Close the left foot's gear case and carry the near end of each shaft. Places are (forward, height above floor); depth is from the case's seam, positive toward the wheel.

- Case: posts 4.2 across, 1 proud, for 2 x 6 screws at (-1.5, 34.6) and (9, 8.8).
- Fixed 2 mm pins end at depth 0.4: crown gear (-8.7, 23), hub from -1.65, disc radius 8.2; double gear (-15.6, 16.1), hub from -4.4.
- Turning 2 mm axle (-8, 10), 254 rpm; its gear's hub starts at -2.8.
- Motor: axis on the seam at height 23, x 4.3 to 29.3, 20.1 across, 15.1 over flats; end bosses 6.1 and 10 across. Its shaft reaches x = -4.7, with a pinion 5.7 across. Solder tabs stand 3 out of its front end, 6.6 above and below the axis.
- Wheel: radius 10, from depth 2.1 to 6.9. Keep the motor's leads off it: 1 thick, they come down from (0, 30), turn at about (2, 15), depth 8, and run forward under the motor to its tabs.

For ten seconds, 55 N on the motor's housing, 40 N on the wheel. 200,000 a year.

Space beside the wheel sets the plate: 1.8 thick leaves 0.3 before the wheel's face. That is too thin to steady shafts, so bosses reach back into the case and stop 0.1 short of each hub. The axle thus gets a bearing 4.5 long. The wheel overhangs it, so 40 N there presses on it with about 60 N, or 7 MPa. The double gear's boss is cut away where the crown's disc passes.

All of it is one ABS injection moulding, drawn straight off the seam. A strap 1.1 thick holds the motor over its flat. Further forward the housing is open, with a hoop round the 10 mm boss. A stepped hood covers pinion and shaft. A curved wall, 10.5 from the axle and 8.6 tall, keeps the leads away down to height 17. Below that it has no room: seen from the side, they turn about 0.9 from the tyre, just past the wheel's far face, and a wall between would need 1.2 for itself and 0.5 of air. So hot melt fixes both to the strap's rear edge, at height 16, before the foot is closed. They are first drawn snug from the tabs, as a slack run could swing back to the tyre. The melt goes between them and the strap, with none behind them.

A web ties both screws to the shaft plate, so the case's halves stay in line under load. The strap's end is the weak spot: I estimate 29 MPa, under ABS's yield of about 42, and want it tested.

CAD program (FreeCAD, mm):

```python
"""Left gear lid."""

import math

import FreeCAD as App
import Part
from FreeCAD import Vector

RIB = 1.2
DRAFT = 1
RIB_DRAFT = 0.6
SLIP = 0.05
PLAY = 0.1
CLEAR_D = 2.2
BOSS_D = 4.2
TUBE_D = 6.6
NEST, SEAT, LEAD = 1, 2.4, 0.3  # a boss enters its twin; a screw's head above the seam; lead-in
MODULE = 0.5
SHIFT = 0.25
CROWN_TEETH = 30
CROWN_SPUR_TEETH = 11
IDLER_TEETH = 28
SMALL_TEETH = 10
AXLE_TEETH = 29
WHEEL_R = 10
GUARD_R, FENDER_ARC, FENDER_H = 9, (40, 80), 8.6
AXLE, CROWN_AT = (-8, WHEEL_R), (-8.7, 23)
PIN_D, RUN_D, HUB_D, PIN_IN = 2, 2.2, 4.2, 0.4
PRESS_HUB = 5.7
MOTOR_D = 20.1
MOTOR_FLATS = 15.1
MOTOR_L = 25
MOTOR_BOSS = 6.1
MOTOR_BOSS_H = 1.6
MOTOR_SHAFT = 9
MOTOR_REAR_BOSS = 10
MOTOR_X = CROWN_AT[0] + 13
PINION_L = 5
PINION_GAP = 0.3
CROWN_LAYER, IDLER_LAYER, AXLE_LAYER = (1.95, 4.1), (4.4, 6), (6.3, 8.4)  # distances from the case's seam, away from the wheel
CASE_WALL, GEAR_GAP, LID_T, HOOP = 1.1, 0.3, 1.8, 2.5
CASE_SCREWS = ((-1.5, 34.6), (9, 8.8))


def outline(points, inset=0, z=0):
    """The anticlockwise outline through points (x, y), moved inward."""
    corners, spots = [Vector(x, y, z) for x, y in points], []
    for k, p in enumerate(corners):
        a, b = (p - corners[k - 1]).normalize(), (corners[(k + 1) % len(corners)] - p).normalize()
        spots.append(p + Vector(0, 0, 1).cross(a + b) * (inset / (1 + a.dot(b))))
    return Part.makePolygon(spots + spots[:1])


def prism(points, z0, z1, draft=DRAFT):
    """The outline, true at z0, drawn to z1 and narrowing by the draft (widening, if that is negative)."""
    lean = abs(z1 - z0) * math.tan(math.radians(draft))
    return Part.makeLoft([outline(points, 0, z0), outline(points, lean, z1)], True, True)


def oblong(x0, x1, y0, y1):
    return [(x0, y0), (x1, y0), (x1, y1), (x0, y1)]


def polar(r, angle, at=(0, 0)):
    return at[0] + r * math.cos(math.radians(angle)), at[1] + r * math.sin(math.radians(angle))


def rod(at, d, z0, z1, draft=0):
    """A round post or hole, d across at z0, narrowing toward z1 by the draft."""
    base, way, height = Vector(at[0], at[1], z0), Vector(0, 0, math.copysign(1, z1 - z0)), abs(z1 - z0)
    lean = height * math.tan(math.radians(draft))
    return Part.makeCone(d / 2, d / 2 - lean, height, base, way) if draft else Part.makeCylinder(d / 2, height, base, way)


def turned(profile, at=(0, 0)):
    """The half of a round form that lies above the seam. profile: (along, radius); its axis leaves at, along X."""
    points = [Vector(x, r, 0) for x, r in [(profile[0][0], 0), *profile, (profile[-1][0], 0)]]
    face = Part.Face(Part.makePolygon(points + points[:1]))
    return face.revolve(Vector(0, 0, 0), Vector(1, 0, 0), 180).translated(Vector(at[0], at[1], 0))


def spun(profile, at=(0, 0)):
    """A round form standing at a place, from its profile of (radius, z)."""
    points = [Vector(r, 0, z) for r, z in profile]
    face = Part.Face(Part.makePolygon(points + points[:1]))
    return face.revolve(Vector(0, 0, 0), Vector(0, 0, 1), 360).translated(Vector(at[0], at[1], 0))


def union(shapes):
    return shapes[0].multiFuse(shapes[1:]).removeSplitter()


def nest(at):
    r, hole = BOSS_D / 2 + SLIP, CLEAR_D / 2
    return spun([(0, 0), (r + LEAD / 2, 0), (r, LEAD), (r, NEST), (hole, NEST), (hole, SEAT), (0, SEAT)], at)


def seat(at, d, mouth, floor):
    """A hole for a pin, with a lead-in at its mouth."""
    r, way = d / 2, math.copysign(1, floor - mouth)
    return spun([(0, mouth - way * SLIP), (r + LEAD + SLIP, mouth - way * SLIP), (r, mouth + way * LEAD), (r, floor), (0, floor)], at)


def meeting(a, ra, b, rb):
    """The rearward point that lies ra from a and rb from b."""
    d = math.dist(a, b)
    return polar(ra, math.degrees(math.atan2(b[1] - a[1], b[0] - a[0]) + math.acos((ra**2 + d**2 - rb**2) / (2 * ra * d))), a)


def tip_r(teeth):
    return MODULE * (teeth / 2 + (0.9 + SHIFT if teeth < 17 else 1 - SHIFT))


IDLER_AT = meeting(AXLE, MODULE * (AXLE_TEETH + SMALL_TEETH) / 2, CROWN_AT, MODULE * (IDLER_TEETH + CROWN_SPUR_TEETH) / 2)
CROWN_R = MODULE * CROWN_TEETH / 2
CROWN_FACE = 1.3
CRADLE_R, CRADLE_CUT, STRAP = MOTOR_D / 2 + SLIP, 5.2, 10


def gear_bays(wall):
    """Each gear's place and the diameter of its bay, with wall round it."""
    return [(at, 2 * (r + GEAR_GAP + wall)) for at, r in ((CROWN_AT, CROWN_R + CROWN_FACE / 2 + 0.1), (IDLER_AT, tip_r(IDLER_TEETH)), (AXLE, tip_r(AXLE_TEETH)))]


def cradle():
    """The wall round the motor: a strap over its flat, open forward of that, and a hoop over the 10 mm boss at its front end."""
    x0, x1, r = MOTOR_X - CASE_WALL - SLIP, MOTOR_X + MOTOR_L + CASE_WALL + SLIP, CRADLE_R + CASE_WALL
    hoop = turned([(x, MOTOR_REAR_BOSS / 2 + PLAY + HOOP) for x in (x1 - 3, x1 + 2)], (0, CROWN_AT[1]))
    wall = turned([(x0 - 1, r), (x1 - 0.1, r), (x1 + CASE_WALL, r - 1.2)], (0, CROWN_AT[1]))  # the end wall is doubled round its window
    wall = wall.common(prism(oblong(x0, x1 + CASE_WALL - 0.1, 0, 50), MOTOR_FLATS / 2 + SLIP + CASE_WALL, 0, -RIB_DRAFT))
    wall = wall.cut(prism(oblong(MOTOR_X + STRAP, x1 + 3, 0, 50), CRADLE_CUT, 20, -DRAFT).cut(hoop))
    return wall.removeSplitter()


def motor_bay():
    y, rear = CROWN_AT[1], MOTOR_X + MOTOR_L + SLIP
    bay = turned([(MOTOR_X - 1, CRADLE_R), (rear + 1, CRADLE_R)], (0, y))
    bay = bay.common(prism(oblong(MOTOR_X - SLIP, rear, 0, 50), MOTOR_FLATS / 2 + SLIP, 0, -RIB_DRAFT))
    return union([
        bay,
        turned([(MOTOR_X - 3, MOTOR_BOSS / 2 + SLIP), (MOTOR_X + 1, MOTOR_BOSS / 2 + SLIP)], (0, y)),
        turned([(rear - 1, MOTOR_REAR_BOSS / 2 + PLAY), (rear + 3, MOTOR_REAR_BOSS / 2 + PLAY)], (0, y)),
        turned([(rear - 1, CRADLE_R - 2), (rear + 3, CRADLE_R - 2)], (0, y)).common(prism(oblong(0, 50, 0, 50), 0, CRADLE_CUT - 2, 0)),  # the terminals' window
    ])


def hood(wall=0):
    """The lid's room for the pinion and the tip of its shaft."""
    tip, end = MOTOR_X - MOTOR_SHAFT - 0.4 - wall, MOTOR_X - MOTOR_BOSS_H - PINION_GAP - PINION_L - GEAR_GAP - wall
    thin, thick = PIN_D / 2 + GEAR_GAP + wall, PRESS_HUB / 2 + GEAR_GAP + wall
    return turned([(tip, thin), (end - SLIP, thin), (end, thick), (MOTOR_X - CASE_WALL - 0.1 + wall / 2, thick)], (0, CROWN_AT[1]))


def fender():
    """A curved wall that keeps the motor's leads off the wheel. Below it, hot melt holds them to the strap's rear edge."""
    r, (start, end) = WHEEL_R + 0.5, FENDER_ARC
    ring = spun([(r, 0), (r + RIB + 0.1, 0), (r + RIB, FENDER_H), (r + 0.1, FENDER_H)], AXLE)
    return ring.common(prism([AXLE, polar(3 * r, start, AXLE), polar(3 * r, end, AXLE)], 0, FENDER_H + 1))


def gear_lid_skin():
    (high_x, high_y), (low_x, low_y), y = *CASE_SCREWS, CROWN_AT[1]
    skin = union([rod(at, d + 0.3, 0, LID_T, DRAFT) for at, d in gear_bays(CASE_WALL)[:2]] + [rod(AXLE, 2 * GUARD_R, 0, LID_T, DRAFT)])
    web = prism([(AXLE[0], low_y - 2.4), (low_x, low_y - 2.4), (low_x, y), (MOTOR_X, high_y - 3), (high_x, high_y), CROWN_AT], 0, LID_T)  # a web to both screws
    skin = union([skin, web])
    skin = union([skin] + [prism(oblong(x - 2, x + 2, min(z, y), max(z, y)), 0, LID_T) for x, z in CASE_SCREWS])
    skin = union([skin] + [rod(at, TUBE_D - 0.4, 0, SEAT, DRAFT) for at in CASE_SCREWS])
    return union([skin, cradle(), hood(1), fender()])


def gear_lid_hollow():
    return union([motor_bay(), hood()] + [nest(at) for at in CASE_SCREWS])


def gear_lid_pins():
    """Bosses that reach into the case, up to the gears' hubs, and the holes through them into the lid."""
    bosses, holes = [], []
    for at, high, d, floor in (
        (CROWN_AT, CROWN_LAYER[0] - 0.4, PIN_D + SLIP, PIN_IN + 0.1),
        (IDLER_AT, IDLER_LAYER[0] - 0.1, PIN_D + SLIP, PIN_IN + 0.1),
        (AXLE, AXLE_LAYER[0] - 3.6, RUN_D, LID_T + 1),
    ):
        bosses.append(rod(at, HUB_D + 0.4, 0, -high, RIB_DRAFT))
        holes.append(seat(at, d, -high, floor))
    crown = rod(CROWN_AT, 2 * math.dist(CROWN_AT, IDLER_AT) - 1.2, 0.3 - CROWN_LAYER[0], -IDLER_LAYER[0])
    return [boss.cut(crown) for boss in bosses], holes  # clear of the crown


def make_left_gear_lid():
    bosses, holes = gear_lid_pins()
    lid = gear_lid_skin().cut(gear_lid_hollow())
    lid = union([lid] + bosses)
    for hole in holes:
        lid = lid.cut(hole)
    return lid


result = make_left_gear_lid()
Part.show(result)
```
